Football robots must show their team colour on the arms. A stretched cloth sleeve does that, and it needs a light body under it that also covers the upper arm's cables.

Distances run down the arm from the shoulder's roll axis:
- The arm is a carbon tube, 30 mm outside, from 39 to 167 mm. Below it a drive housing of the same diameter reaches 206 mm and doesn't turn against the tube.
- From 225 mm on, the elbow's frame turns by ±135° and must stay clear.
- The sleeve is cut for a cone 92 mm across at 50 mm and 70 mm across at 216 mm.
- Two 3 mm cables run down beside the tube, up to 30 mm from its axis.
- It takes knocks in falls, and should add little to the arm's mass.
- 2 a year.

The sleeve fixes the outer cone, so my choices are the wall and the way to hold it on the tube. For two pieces a year a mould makes no sense. Sintered PA12 is tough enough for knocks, and prints cone, ribs and hub as one.

The wall is 1.6 mm. Inside, a hub with 2 mm walls slides over the tube. Sintering holds its bore only to about ±0.3 mm, so at 30.2 mm it could come out 0.1 mm too tight for the tube. I make it 30.5 mm, which leaves 0.2 to 0.8 mm on diameter for a thick epoxy. The hub runs from 70 to 160 mm, all of it on the tube and none on the drive housing. That is 90 mm of bond for a part that carries only itself and the cloth.

Three 2 mm ribs join hub and cone. They leave three open bays from end to end, and both cables run down through one of them.

The cone stops at 216 mm, 9 mm short of the turning elbow frame.

CAD program (CadQuery, mm):

```python
"""Arm guard. Carries the sleeve; the origin is the shoulder's roll axis."""

import cadquery as cq

GLUE = 0.5  # on diameter; a sintered bore can come out 0.3 too small
ARM_TUBE = (30, 28)
ARM_GUARD_Z, ARM_GUARD_R, ARM_GUARD_T = (-216, -50), (35, 46), 1.6


def arm_cone(inset, wall):
    (low, high), (narrow, wide) = ARM_GUARD_Z, ARM_GUARD_R
    return (
        cq.Workplane("XZ")
        .polyline([(wide - inset, high), (narrow - inset, low), (narrow - inset - wall, low), (wide - inset - wall, high)])
        .close()
        .revolve(360, (0, 0, 0), (0, 1, 0))
    )


hub, top = ARM_TUBE[0] / 2 + GLUE / 2, ARM_GUARD_Z[1] - 20
rib_start = hub + 1  # halfway into the hub's wall
ribs = (
    cq.Workplane("XY", origin=(0, 0, top))
    .polarArray((rib_start + ARM_GUARD_R[1]) / 2, 90, 360, 3)
    .rect(ARM_GUARD_R[1] - rib_start, 2)
    .extrude(-90)
)
guard = (
    cq.Workplane("XY", origin=(0, 0, top))
    .circle(hub + 2)
    .circle(hub)
    .extrude(-90)
    .union(ribs)
    .intersect(arm_cone(ARM_GUARD_T / 2, ARM_GUARD_R[0] - 2))
    .union(arm_cone(0, ARM_GUARD_T))
)

result = guard
```
